The rear end of a motor housing on a robot's arm, where the motor's cable comes in. Thirty a year. Datum: the housing's end face, mm.

- Housing: fluted aluminium tube, 47 over the ribs, bore 33, with M3 threads in its end at 0°, 90°, 180° and 270° on a 41 circle.
- The motor's back, with its socket, lies 16 inside the end face. Plug and wires need at least 12 of that.
- Cable gland on the axis: M10 × 1 male thread, 5 long, sealing on a flat of at least 12.
- Rain and dust stay out; the seam may be closed with sealant.
- No load but a tug on the cable.

There is hardly any load, so the neighbours and the seal set the shape. It is a stepped disc turned from 6061, like the housing's own metal.

A spigot of 32.6 mm centres it in the bore with 0.2 mm all round, so it drops in even if the tube's bore is a little off. It is only 3 mm long, which leaves 13 mm for plug and wires.

The flange is 5 mm thick and 47 mm across, flush with the ribs. With the spigot that makes 8 mm of metal on the axis, so the gland's 5 mm thread is fully held and its end stays out of the wires' way. The outer face is flat, so the gland seals anywhere on it. Four plain holes take the M3 screws, with 1.3 mm of metal outside them.

The model, in CadQuery:

```python
"""Ribbed cap."""

import cadquery as cq

CLEARANCE = {2: 2.4, 2.5: 2.9, 2.9: 3.4, 3: 3.4, 4: 4.5, 5: 5.5, 6: 6.6, 8: 9}
GLAND = (10, 12, 10)
GLAND_D = GLAND[0]
RIBBED_D = 47
RIBBED_BORE = 33

END_CAP_SCREW_D = 3
END_CAP_SCREW_GRIP = 5
END_CAP_SCREW_CIRCLE = 41

# Spigot
part = (
    cq.Workplane("XY")
    .circle((RIBBED_BORE - 0.4) / 2)
    .extrude(-3)
    .faces("<Z")
    .edges()
    .chamfer(0.5)
)

# Flange
part = part.union(cq.Workplane("XY").circle(RIBBED_D / 2).extrude(END_CAP_SCREW_GRIP))

# Gland bore and clearance holes
part = (
    part.faces(">Z")
    .workplane(origin=(0, 0, END_CAP_SCREW_GRIP))
    .hole(GLAND_D)
    .faces(">Z")
    .workplane(origin=(0, 0, END_CAP_SCREW_GRIP))
    .polarArray(END_CAP_SCREW_CIRCLE / 2, 0, 360, 4)
    .hole(CLEARANCE[END_CAP_SCREW_D])
)

result = part
```
